A pushrod turns a drone's aileron through this lever, 20° each way. From the hinge axis, the rod's ball link must sit 16 mm straight below; it is 6 mm wide and bolts on with an M2 screw against one side. The aileron offers a slot 3.4 mm wide, from 12.8 to 19.8 mm behind the axis. There its underside is about 5 mm below the axis and its upper skin about 2.5 mm above. The servo can pull or push with 16 N at stall. The same lever serves the left and right wing, so 60 aircraft a year take 120.

The lever has to pass 16 N into a thin-skinned surface without peeling it. A horn screwed to the underside would load one skin only, so this one has a tang that fills the slot through both skins. A shoulder rests against the underside and sets the depth. The glued faces leave 0.2 mm for epoxy.

It is a flat shape 3 mm thick, sintered in PA12 lying down. Being flat, it can be turned over for the other wing.

The eye is 6.4 mm across with a 2.2 mm hole for the M2 screw. The tang is 6.6 mm long. The pull acts about 11 mm below the skin, so bending there is 16 × 11 / (3 × 6.6² / 6) = 8 MPa, against some 48 MPa for the nylon. A small chamfer on the tang's end helps it into the slot.

The part in FreeCAD (millimetres):

```python
"""Aileron horn, drawn flat about the centre of its eye, which lies 16 straight below the hinge axis: x is aft, y is up, and z = 0 is the middle of its thickness."""

import math
import FreeCAD as App
import Part
from FreeCAD import Vector

BOND = 0.2  # epoxy line
EDGE = 0.9  # thickness of the trailing edges
WING = [(40, 323, 522, 0.11), (207, 323, 470.5, 0.12), (404, 323, 456.5, 0.12), (708, 323, 431.5, 0.12)]
WING_Z, CAMBER, INCIDENCE = 73, 0.03, 1.5
BAY_X, BAY_STATIONS = (353.2, 604.3), (408.4, 404.4)
AILERON_GAP = 1.3
AILERON_HORN_X, AILERON_SLOT = 378.7, (427.6, 434.6)
WING_HORN = 16
HORN_THICK, HORN_EYE = 3, 6.4
DOWN = Vector(0, 0, -1)


def at(x, station, z):
    return Vector(x, -station, z)


def grown(pair, by):
    return pair[0] - by, pair[1] + by


def on_line(a, b, value):
    """The second coordinate of the line from a to b where its first is value."""
    return a[1] + (b[1] - a[1]) * (value - a[0]) / (b[0] - a[0])


def between(rows, span):
    k = min(max(sum(row[0] <= span for row in rows) - 1, 0), len(rows) - 2)
    ends = [(row[0], row[1], row[2], row[3] * (row[2] - row[1])) for row in rows[k:k + 2]]
    return [on_line((ends[0][0], ends[0][i]), (ends[1][0], ends[1][i]), span) for i in (1, 2, 3)]


def wing_shape(lead, trail, thick):
    tilt = math.tan(math.radians(INCIDENCE))
    return lead, trail, thick, CAMBER * (trail - lead), WING_Z - tilt * (lead - WING[0][1]), tilt, EDGE


def wing_section(x):
    return wing_shape(*between(WING, x))


def camber_line(section, station):
    """Height of the mean line and half the thickness, of a NACA four-digit section."""
    lead, trail, thick, camber, z, tilt, edge = section
    f = max((station - lead) / (trail - lead), 0)
    half = 5 * thick * (0.2969 * math.sqrt(f) - 0.126 * f - 0.3516 * f ** 2 + 0.2843 * f ** 3 - 0.1036 * f ** 4) + edge * f / 2
    rise = 1 - ((f - 0.4) / (0.4 if f < 0.4 else 0.6)) ** 2
    return z + camber * rise - tilt * (station - lead), half


def hinge(section_at, front_at, spans):
    """The hinge of a surface whose round nose starts at front_at(span): a point on the axis and the axis's direction."""
    points = []
    for span in spans:
        radius = 0
        for _ in range(4):
            z, radius = camber_line(section_at(span), front_at(span) + radius)
        points.append(at(span, front_at(span) + radius, z))
    way = points[1] - points[0]
    way.normalize()
    return points[0], way


def bay_front(x):
    return on_line(*zip(BAY_X, BAY_STATIONS), x)


AILERON_HINGE = hinge(wing_section, lambda x: bay_front(x) + AILERON_GAP, (BAY_X[0] - 10, BAY_X[1] + 10))


def on_hinge(axis, span):
    """The hinge's point at that span."""
    origin, way = axis
    return origin + way * ((span - origin.x) / way.x)


AILERON_EYE = on_hinge(AILERON_HINGE, AILERON_HORN_X) + DOWN * WING_HORN
section = wing_section(AILERON_HORN_X)
eye = AILERON_EYE
slot = AILERON_SLOT


def skin(station, face):
    z, half = camber_line(section, station)
    return station + eye.y, z + face * half - BOND - eye.z


first, last = grown(slot, -BOND)
outline = [(-2.4, 2), (2, -2.4), skin(last + 4, -1.6), skin(last + 4, -1), skin(last, -1), skin(last, 1), skin(first, 1), skin(first, -1),
           skin(4 - eye.y, -1)]
points = [Vector(x, y, -HORN_THICK / 2) for x, y in outline]
arm = Part.Face(Part.makePolygon(points + points[:1])).extrude(Vector(0, 0, HORN_THICK))

base = Vector(0, 0, -HORN_THICK / 2)
part = Part.makeCylinder(HORN_EYE / 2, HORN_THICK, base).fuse(arm)
part = part.cut(Part.makeCylinder(1.1, HORN_THICK, base)).removeSplitter()

top = max(part.Faces, key=lambda f: f.CenterOfMass.y)
result = part.makeChamfer(0.3, top.Edges)
Part.show(result)
```
